We need 6,000 small wheels a year, to turn the pin belts of a paper feeder at their far end.

The wheel runs on a fixed stub of glass-filled nylon, 9 mm in diameter, between two faces 5.55 mm apart. The belt is 5 mm wide. Inside it has half-round lugs of 3 mm diameter, one every 12.7 mm along the cord. The cord's centre line must bend at a radius of 8.085 mm, and the belt's inner face lies 0.15 inside that line.

The belt moves at 100 mm/s, both ways, with up to 17 N in each run. Nobody will oil it, and paper dust gets in.

At a radius of 8.085 one turn of the cord is 50.8 mm, exactly four lugs, so the wheel has four pockets. They are 3.3 mm across, which gives each lug 0.15 all round. Between them the rim is 15.8 in diameter, a hair under the belt's inner face.

It must run dry, which suits acetal. Both runs together press with 34 N on a bearing 9 x 5 mm, or 0.8 MPa, at under 60 mm/s. That is light duty.

The bore is 9.2, for 0.2 of running play that a little dust won't close. Under the pockets 1.7 mm of wall is left. The wheel is 5 wide, like the belt, so it has 0.55 of end play between the faces. Both sides are flat and alike, so it can't be fitted the wrong way round.

CAD program (FreeCAD, mm):

```python
"""Belt idler."""

import math
import FreeCAD as App
import Part
from FreeCAD import Vector

PIN_PITCH = 12.7
SPROCKET_PINS = 4
SPROCKET_R = SPROCKET_PINS * PIN_PITCH / (2 * math.pi)
WHEEL_W = 5
STUB_D = 9
LUG_D = 3
CORD_D = 0.3
PIN_BELT_R = SPROCKET_R - CORD_D / 2


def pin_wheel():
    wheel = Part.makeCylinder(PIN_BELT_R - 0.03, WHEEL_W, Vector(0, 0, -WHEEL_W / 2))
    lug = Part.makeCylinder(LUG_D / 2 + 0.15, WHEEL_W, Vector(PIN_BELT_R, 0, -WHEEL_W / 2))
    for i in range(SPROCKET_PINS):
        wheel = wheel.cut(lug.rotated(Vector(0, 0, 0), Vector(0, 0, 1), i * 360 / SPROCKET_PINS))
    return wheel


bore = Part.makeCylinder(STUB_D / 2 + 0.1, WHEEL_W, Vector(0, 0, -WHEEL_W / 2))
idler = pin_wheel().cut(bore).removeSplitter()

result = idler
Part.show(result)
```
